The chassis of a mill relining machine needs a floor that ties its front box to its rear counterweight. Take x from the rear edge of the front box's floor, which is 30 mm thick and at the same level, y from the centre line and z from the top face. Two 40 mm girders stand on top at y = ±580, from the front box to x = 3960. There three upright slabs begin, 540 mm thick together, with a lower edge 1360 mm wide. A drive stand sits on top with four M20 bolts at x = 3470 and 3690, y = −300 and 60; its main thrust goes into the slabs. Two 10 mm legs of a hose trough stand at x = 550 and 2150. The underside must stay 180 mm off the floor, with the top face at 220. It gets wet and gritty, and hands reach its edges. Four are needed a year.

The floor closes the frame between box and counterweight, and nearly everything on it is joined by welding, so a single flat plate does the job. I take S355, 30 mm thick, which lines up with the box's floor for a butt weld and leaves the underside 190 mm off the ground. A weld would not get through 30 mm of a square edge, so the front edge has a 45° bevel from both faces, each 14 mm deep, which leaves a 2 mm nose.

It is 4410 long and 1260 wide. The girders' outer faces lie at ±600, so 30 mm is left outside each for a fillet weld. At the rear the plate runs 450 mm under the slabs, which gives them a long joint.

The four holes for the drive stand are tapped M20 straight through. 30 mm of thread is 1.5 diameters, so no nuts are needed underneath, where nobody can reach once the machine stands on its mounts.

Girders, box and slabs wall the plate in on all four sides, so without a drain, water, oil and grit would stand on it round the drive stand's foot. It has four 50 mm holes in the corners, at x = 100 and 3860, y = ±500, clear of the stand, the legs and the welds.

The plate is profile-cut. Its other three edges are ground to a 0.5 mm chamfer on both faces because hands meet them, and the drain holes are deburred. It weighs about 1.3 t. It is painted orange.

The part in CadQuery (millimetres):

```python
"""Keel plate.

Here x counts from the crane's slew axis: the brief's x = 0 lies at 7900. z = 0 is at mid-thickness, 15 below the top face.
"""

import cadquery as cq

EDGE_BREAK = 0.5  # ground off the long cut edges that a hand meets
FRONT_X, REAR_X = 7615, 12130  # middles of the cross box and of the counterweight beam
BOX_LENGTH = 530
BOX_T = 30
SLAB_T = 180
GIRDER_Y = 580
GIRDER_T = 40
GIRDER_X = (FRONT_X + BOX_LENGTH / 2, REAR_X - 1.5 * SLAB_T)
BAY_Y = GIRDER_Y + GIRDER_T / 2
PINION_X = 11480
STAND_BOLTS = [(PINION_X + x, y) for x in (-110, 110) for y in (-300, 60)]
DRAIN_D, DRAINS = 50, [(x, y) for x in (GIRDER_X[0] + 120, GIRDER_X[1] - 100) for y in (-500, 500)]
WELD_NOSE = 2  # left between the two bevels of the front edge


def make_keel_plate():
    # Floor between the girders
    front = GIRDER_X[0] + 20
    part = (
        cq.Workplane("XY", origin=(front, 0, 0))
        .box(REAR_X + SLAB_T - front, 2 * (BAY_Y + 30), BOX_T, centered=(False, True, True))
        .faces("|Z")
        .edges()
        .chamfer(EDGE_BREAK)
        .faces(">Z")
        .workplane(origin=(0, 0, 0))
        .pushPoints(STAND_BOLTS)
        .hole(20)
        .faces(">Z")
        .workplane(origin=(0, 0, 0))
        .pushPoints(DRAINS)
        .hole(DRAIN_D)
    )
    # The front edge is bevelled at 45 degrees from both faces, for the butt weld to the box's floor
    tip = front - WELD_NOSE / 2
    for z in (-BOX_T, BOX_T):
        bevel = (
            cq.Workplane("XZ")
            .polyline([(tip, 0), (tip + BOX_T, z), (tip, z)])
            .close()
            .extrude(BAY_Y + 50, both=True)
        )
        part = part.cut(bevel)
    return part


result = make_keel_plate()
```
